Carries the electrics of a hanging outdoor insect killer and joins its roof to its cage. Datum: underside centre, z up, mm.

- Cage below: outside Ø137, bore Ø131.2; four 2.9 screws from above at radius 58.5, at 50, 130, 230 and 310°.
- Roof: groove Ø162 to Ø172.6, from z 29 up; four screws from below at radius 74, every 90° from 0°, seats at z 26.2.
- Lamp holder: 48 x 28 through the floor; screws x ±29, z 10.
- Transformer: screws x ±26.5, y −35, z 11.
- Board 112 x 50, centre y 12: screws (±51, −8), (±48, 32), z 20.
- Grid band below: inner radius 29.75, z −21.5 to −12.5; screws front and back, z −17. Two 2.4 leads feed the grid 3.7 kV peak, isolated from the mains.
- Cord Ø6 at x −22, z 9: grommet waist 9, grip 2.2, at y 64; clamp screws 15 apart, y 48, z 11.2.
- Hanging test: 12.5 N per roof screw.
- Splashing water; mains inside.
- 100,000 a year.

Rain, mains voltage, a 3.7 kV grid and many fixing points in one piece call for an insulating moulding, so I use black flame-retardant polypropylene with 2.2 mm walls.

The dish flares from Ø137, to match the cage, to Ø171, where its rim stands in the roof's groove. The flare also gives clearance round the board's corners, which reach radius 66.

The roof screws sit in four recesses that open downward. They shed water and draw with the mould. Splashes that still get in run out through four 5 mm holes at radius 60, kept from the lamp holder by a kerb 3 mm high at radius 40.

Underneath, a drafted collar enters the grid band, and eleven ribs stop the band at z −12.5 so that it hangs square. A 2 mm spigot centres the cage.

The tall board posts are cored from below to limit sink. Only the cord hole and the two grid-screw holes need side pins. Two saddles under the cord leave 4.4 mm for its 6 mm, so the clamp grips it.

CAD program (FreeCAD, mm):

```python
"""Housing."""

from math import atan2, cos, degrees, radians, sin, sqrt, tan
import FreeCAD as App
import Part
from FreeCAD import Vector

WALL, DRAFT, CORE_SLOPE = 2.2, 1, 0.01
BOSS_D, PILOT, CLEAR, SCREW_L = 6.5, 2.3, 3.3, 9.5  # ST2.9 tapping screws
SMALL_PILOT = 1.75
HEAD_R = 68.5
CAGE_SCREW_R = 58.5
CAGE_SCREW_AT = (50, 130, 230, 310)  # an oblong pattern, so the cage screws on only with its seams along the lamp
HOUSING_H, FLARE = 30, [(HEAD_R, 0), (75, 15.5), (85.5, 28.5)]
RECESS_W, RECESS_H, RECESS_R, POCKET_L = 12.5, 21, 69.5, 20
HOOD_SCREW_R, HOOD_SCREW_Z, WELL_D = 74, 24, 6.5
COLLAR_H, PAD_W, PAD_L, SPIGOT_R, SPIGOT_H = 21.5, 4.4, 9, 65, 2
SEAT_L, SEAT_T = 4, 1.5  # ribs on the collar that the grid's band seats against
CORD_D, CORD_X, CORD_Y, CORD_Z, GROMMET_D = 6, -22, 64, 9, 9
CLAMP_Y = 48
CLAMP_SPAN = 15
SQUEEZE = 1.6
SADDLE_T = 1.5
SADDLE_PITCH = 4.3
WEEP_D, WEEP_R, KERB_R, KERB_T, KERB_H = 5, 60, 40, 1.3, 3  # water leaves outside the kerb, clear of socket and leads
LEAD_HOLE = 3
LEAD_OFF = (3, 5)
HOOD_R = 88.5
SHEET = 0.5
GRID_R = 30
BAND_H = 9
STRIPS = 11
LAP_R = 29.75
SOCKET = (48, 28, 14)
EAR_X = 29
EAR_Z = 10
TX_PITCH = 53
TX_Y, TX_SEAT = -35, 11
BOARD_AT = 20
BOARD_SCREWS = [(-51, -8), (51, -8), (-48, 32), (48, 32)]
STRIP_ANGLE = 360 / STRIPS
HIGH_LAP, RED_STRIP = (-90 + k * STRIP_ANGLE for k in (0, 1))
CLAMP_Z = CORD_Z + (CORD_D - SQUEEZE) / 2
CLAMP_SCREWS = [(CORD_X + side * CLAMP_SPAN / 2, CLAMP_Y) for side in (-1, 1)]
TX_SCREWS = [(side * TX_PITCH / 2, TX_Y) for side in (-1, 1)]
ORIGIN, UP = Vector(0, 0, 0), Vector(0, 0, 1)


def polar(r, angle):
    return r * cos(radians(angle)), r * sin(radians(angle))


LEAD_HOLES = [polar(GRID_R + LEAD_OFF[0], HIGH_LAP), polar(GRID_R - LEAD_OFF[1], RED_STRIP)]
CAGE_SCREWS = [polar(CAGE_SCREW_R, a) for a in CAGE_SCREW_AT]


def around(shape, r, z, count=4, start=0):
    """Copies of the shape evenly spaced on a circle, each turned to face outwards."""
    first = shape.translated(Vector(r, 0, z))
    return [first.rotated(ORIGIN, UP, start + k * 360 / count) for k in range(count)]


def rounding(start, end, centre, r):
    """The short arc from start to end about the centre."""
    middle = centre + (start + end - centre * 2).normalize() * r
    return Part.Arc(start, middle, end).toShape()


def turned(inset=0):
    """The flared solid of revolution, or the room so far inside it."""
    points = [Vector(x, 0, z) for x, z in FLARE]
    flare = Part.Circle(*points)
    centre, r = flare.Center, flare.Radius + inset
    rim, top = FLARE[-1][0] - inset, HOUSING_H + inset
    fillet = inset / 3
    reach = r + fillet
    low_z, high_x = inset + fillet, rim - fillet
    low = Vector(centre.x - sqrt(reach ** 2 - (low_z - centre.z) ** 2), 0, low_z)
    high = Vector(high_x, 0, centre.z + sqrt(reach ** 2 - (high_x - centre.x) ** 2))
    start, end = (centre + (p - centre) * (r / reach) for p in (low, high))
    middle = centre + (points[1] - centre) * (r / flare.Radius)
    floor_end, rim_start = Vector(low.x, 0, inset), Vector(rim, 0, high.z)

    edges = [Part.makeLine(Vector(0, 0, inset), floor_end)]
    if inset:
        edges.append(rounding(floor_end, start, low, fillet))
    edges.append(Part.Arc(start, middle, end).toShape())
    if inset:
        edges.append(rounding(end, rim_start, high, fillet))
    edges += [
        Part.makeLine(rim_start, Vector(rim, 0, top)),
        Part.makeLine(Vector(rim, 0, top), Vector(0, 0, top)),
        Part.makeLine(Vector(0, 0, top), Vector(0, 0, inset)),
    ]
    return Part.Face(Part.Wire(edges)).revolve(ORIGIN, UP, 360)


def outline(length, width, r, z):
    """A centred rectangle at the height z, its corners rounded by r."""
    x, y = length / 2 - r, width / 2 - r
    corners = [Vector(x, y, z), Vector(-x, y, z), Vector(-x, -y, z), Vector(x, -y, z)]
    if not r:
        return Part.makePolygon(corners + corners[:1])
    edges = []
    for k, corner in enumerate(corners):
        out = Vector(*polar(r, 90 * k + 90), 0)
        edges.append(Part.makeCircle(r, corner, UP, 90 * k, 90 * k + 90))
        edges.append(Part.makeLine(corner + out, corners[(k + 1) % 4] + out))
    return Part.Wire(edges)


def drafted(length, width, height, draft, r=0):
    """A block from z = 0 to the height, each side leaning outwards by the draft on the way."""
    grow = abs(height) * tan(radians(draft))
    start = outline(length, width, r, 0)
    end = outline(length + 2 * grow, width + 2 * grow, r + grow if r else 0, height)
    return Part.makeLoft([start, end], True, True)


def ring(profile, angle):
    """A ring turned from its (r, z) profile, with the seam at the angle."""
    points = [Vector(*polar(r, angle), z) for r, z in profile]
    return Part.Face(Part.makePolygon(points + points[:1])).revolve(ORIGIN, UP, 360)


def boss(height, depth, d=BOSS_D):
    """A drafted screw boss under its seat at z = 0."""
    post = Part.makeCone(d / 2 + height * CORE_SLOPE, d / 2, height, Vector(0, 0, -height))
    pilot = Part.makeCone(PILOT / 2 - depth * CORE_SLOPE, PILOT / 2, depth, Vector(0, 0, -depth))
    return post.cut(pilot)


def housing_body(inset=0):
    """The flared dish with four screw recesses and the cord's pocket."""
    recess = drafted(POCKET_L + 2 * inset, RECESS_W + 2 * inset, -HOUSING_H, DRAFT, 1 + inset)
    recesses = around(recess, RECESS_R + POCKET_L / 2, RECESS_H + inset)
    well = Part.makeCone(WELL_D / 2 + inset + 0.15, WELL_D / 2 + inset, WELL_D, Vector(0, 0, -WELL_D))
    wells = around(well, HOOD_SCREW_R, HOOD_SCREW_Z + inset)
    pocket = drafted(
        GROMMET_D + 6 + 2 * inset, POCKET_L + 2 * inset, -HOUSING_H, DRAFT * 0.6, 1 + inset
    ).translated(Vector(CORD_X, CORD_Y + POCKET_L / 2, CORD_Z + GROMMET_D - 1 + inset))
    return turned(inset).cut(recesses).cut(wells).cut(pocket)


def grid_pilots():
    """The two screw holes in the collar."""
    return [
        Part.makeCylinder(
            SMALL_PILOT / 2,
            HOOD_R * 2,
            Vector(0, side * (GRID_R - PAD_L - 0.5), BAND_H / 2 - COLLAR_H),
            Vector(0, side, 0),
        )
        for side in (-1, 1)
    ]


def post_cores():
    """The hollows under the board's tall posts."""
    return [Part.makeCone(1.9, 1.6, BOARD_AT - SCREW_L - 1.5, Vector(x, y, 0)) for x, y in BOARD_SCREWS]


housing = housing_body().cut(housing_body(WALL))

# The kerb on the floor; underneath, the grid's collar with its seat ribs and two screw pads, and the spigot that centres the cage.
kerb_lean = KERB_H * tan(radians(DRAFT))
kerb = ring(
    [
        (KERB_R, WALL),
        (KERB_R + KERB_T, WALL),
        (KERB_R + KERB_T - kerb_lean, WALL + KERB_H),
        (KERB_R + kerb_lean, WALL + KERB_H),
    ],
    degrees(atan2(TX_Y, TX_PITCH / 2)),
)
collar = ring(
    [(LAP_R - 0.1, 0), (LAP_R - 2.3, 0), (LAP_R - 2.05, -COLLAR_H), (LAP_R - 0.35, -COLLAR_H)], 90
)
spigot = ring(
    [(SPIGOT_R, 0), (SPIGOT_R - 1.8, 0), (SPIGOT_R - 1.7, -SPIGOT_H), (SPIGOT_R - 0.4, -SPIGOT_H)], 90
)
housing = housing.fuse([kerb, collar, spigot])
for y in (PAD_L / 2 + 0.1 - LAP_R, GRID_R - PAD_L / 2 - 0.1):
    housing = housing.fuse(drafted(PAD_W, PAD_L, COLLAR_H, DRAFT * 0.55).translated(Vector(0, y, -COLLAR_H)))
rib = drafted(SEAT_L, SEAT_T, BAND_H - COLLAR_H, -DRAFT * 0.6)
housing = housing.fuse(around(rib, GRID_R + SHEET, 0, STRIPS, HIGH_LAP + STRIP_ANGLE / 2))
housing = housing.cut(grid_pilots())

# Inside: board posts, bosses for socket and transformer, and the cord's two saddles between its bosses.
saddle = drafted(CLAMP_SPAN, SADDLE_T, CLAMP_Z - CORD_D + SQUEEZE - WALL, -DRAFT)
housing = housing.fuse([
    saddle.translated(Vector(CORD_X, CLAMP_Y + side * SADDLE_PITCH / 2, WALL)) for side in (-1, 1)
])
for places, seat in (
    (BOARD_SCREWS, BOARD_AT),
    ([(-EAR_X, 0), (EAR_X, 0)], EAR_Z),
    (TX_SCREWS, TX_SEAT),
    (CLAMP_SCREWS, CLAMP_Z),
):
    post = boss(seat - WALL + 0.5, min(seat - WALL + 0.5, SCREW_L))
    for x, y in places:
        housing = housing.fuse(post.translated(Vector(x, y, seat)))
housing = housing.cut(post_cores())

slot_r = (SOCKET[1] + 0.6) / 2
slot_x = (SOCKET[0] + 0.6) / 2 - slot_r
slot = Part.Wire([
    Part.makeCircle(slot_r, Vector(slot_x, 0, 0), UP, -90, 90),
    Part.makeLine(Vector(slot_x, slot_r, 0), Vector(-slot_x, slot_r, 0)),
    Part.makeCircle(slot_r, Vector(-slot_x, 0, 0), UP, 90, 270),
    Part.makeLine(Vector(-slot_x, -slot_r, 0), Vector(slot_x, -slot_r, 0)),
])
openings = [Part.Face(slot).extrude(Vector(0, 0, WALL))]
openings += [Part.makeCylinder(CLEAR / 2, WALL, Vector(x, y, 0)) for x, y in CAGE_SCREWS]
openings += [Part.makeCylinder(LEAD_HOLE / 2, WALL, Vector(x, y, 0)) for x, y in LEAD_HOLES]
openings += around(Part.makeCylinder(WEEP_D / 2, WALL), WEEP_R, 0)
housing = housing.cut(openings)
housing = housing.cut(around(Part.makeCylinder(CLEAR / 2, WALL + 1), HOOD_SCREW_R, HOOD_SCREW_Z))
housing = housing.cut(
    Part.makeCylinder(GROMMET_D / 2, WALL + 1, Vector(CORD_X, CORD_Y, CORD_Z), Vector(0, -1, 0))
)

result = housing.removeSplitter()
Part.show(result)
```
